- Removable cover over a cart's drive unit, and part of its load deck. 60 a year.
- Opening: 1,110 x 730 mm with 12 mm corner radii, in a deck 12 mm thick. The cover must lie flush.
- Ledge all round: 25 mm wide, level with the deck's underside. On the short side toward the cart's middle it is the top of a tube with corners of 12 mm radius, so only 13 mm of it is flat.
- Five ribs, 20 mm thick and 672 mm long, are welded under it across its length, 200 mm apart, the middle one at its centre. They weigh about 42 kg together.
- Load: a die's foot of 5 t on a block 200 mm square.
- Fitters lift it with crane hooks; nothing may stand above the deck.

Flush on a ledge at the deck's underside means 12 mm plate, and the load agrees. Under the foot the pressure is 49,000/200² = 1.23 MPa. Across the 180 mm between ribs that makes 1.23 × 180²/12 = 3,300 N mm per mm of width, and 138 MPa in S235.

The blank is 1,106 x 726 mm, so it drops in with 2 mm all round and still bears on 23 mm of ledge, and on 11 mm at the tube. Even with the whole foot on that edge, the pressure there is 49,000/(200 × 11) = 22 MPa, which S235 bears easily.

With its ribs it weighs nearly 120 kg, too much for hands. Two slots of 90 x 20 mm, 455 mm either side of the middle, take the hooks. They lie between the last rib and the ledge. It is one laser-cut profile with no machining.

The part in CadQuery (millimetres):

```python
"""Drive hatch."""

import cadquery as cq

DECK_T = 12
STATION = 1100
MIDDLE_W = 80
LONG_Y = 340
LONG_L = STATION - MIDDLE_W / 2
LEDGE = 25
HATCH_GAP = 2
HATCH_L, HATCH_W = LONG_L + 2 * LEDGE, 2 * (LONG_Y + LEDGE)


def hatch_blank():
    return (
        cq.Workplane("XY")
        .box(HATCH_L - 2 * HATCH_GAP, HATCH_W - 2 * HATCH_GAP, DECK_T, centered=(True, True, False))
        .edges("|Z")
        .fillet(DECK_T)
        .faces(">Z")
        .workplane(origin=(0, 0, DECK_T))
        .rarray(HATCH_L - 200, 1, 2, 1)  # slots for lifting hooks, between the last ribs and the ledge
        .slot2D(90, 20, 90)
        .cutThruAll()
    )


result = hatch_blank()
```
